On a quadcopter, a sheet tray holds a 1.7 kg gas cylinder 44 mm above the deck. Resting on its corner posts alone, it would bounce at 20 to 45 Hz, and the rotors turn at 40 to 53 Hz. Two stiff supports under the tray's centre line are to cure that. Design the support.

- Deck and tray underside are 44 mm apart, flat and parallel.
- 2.9 mm tapping screws, 9.5 mm long, come up through the deck at x = ±32, and one comes down through the tray at x = 0.
- Each support bears 25 N in a 3 g landing.
- Seven leads up to 3 mm thick pass through it, within 20 mm of the middle and 6 to 25 mm above the deck. Those above 11 mm stay within 11 mm of the middle.
- 20 a year, outdoors.

Stiffness matters here, since 25 N is a trifle. The straightest path from one screw above to two below is an A-frame, and its opening lets the leads through.

It is printed in PA12 powder: no tooling, and the self-tapping screws bite straight into it. The frame is 8 mm thick and its sloping legs are about 8.7 mm wide, so each has 70 mm² of section. With a modulus of 1,700 MPa, a length of 46 mm and a lean of about 40° from upright, the pair gives 2 × 1,700 × 70 / 46 × 0.58 = 3,000 N/mm. That is far stiffer than the tray.

A 3 mm tie along the deck keeps the feet from spreading and stays below the leads. The feet are 9 mm high, to hold pilot holes 2.4 mm wide and 9 mm deep. The top is 14 mm wide round its own, which just opens into the frame. Inner corners are rounded at 3 mm.

The model, in build123d:

```python
"""Trestle. Leads the tray's load straight down to the deck, so that the cylinder has no mode in the rotors' range"""

from build123d import *

POST_H = 44
SADDLE_PILOT = 2.4
TRESTLE_FEET = 32
TRESTLE_LEG = 10
TRESTLE_TOP = 14
TRESTLE_T = 8
TRESTLE_HEEL = 9
TRESTLE_TIE = 3
SIDES = (-1, 1)

outer, inner = TRESTLE_FEET + TRESTLE_LEG / 2, TRESTLE_FEET - TRESTLE_LEG / 2
with BuildPart() as trestle:
    with BuildSketch(Plane.XZ) as frame:
        with BuildLine():
            Polyline((-outer, 0), (outer, 0), (outer, TRESTLE_HEEL), (TRESTLE_TOP / 2, POST_H), (-TRESTLE_TOP / 2, POST_H), (-outer, TRESTLE_HEEL), close=True)
        make_face()
        Polygon((-inner, TRESTLE_TIE), (inner, TRESTLE_TIE), (inner, TRESTLE_HEEL), (0, POST_H - TRESTLE_HEEL + 2), (-inner, TRESTLE_HEEL), align=None, mode=Mode.SUBTRACT)
        fillet(frame.face().inner_wires()[0].vertices(), 3)
    extrude(amount=TRESTLE_T / 2, both=True)
    with Locations(Plane.XY.offset(POST_H), *[Plane((s * TRESTLE_FEET, 0, 0), z_dir=(0, 0, -1)) for s in SIDES]):
        Hole(SADDLE_PILOT / 2, TRESTLE_HEEL)

result = trestle.part
```
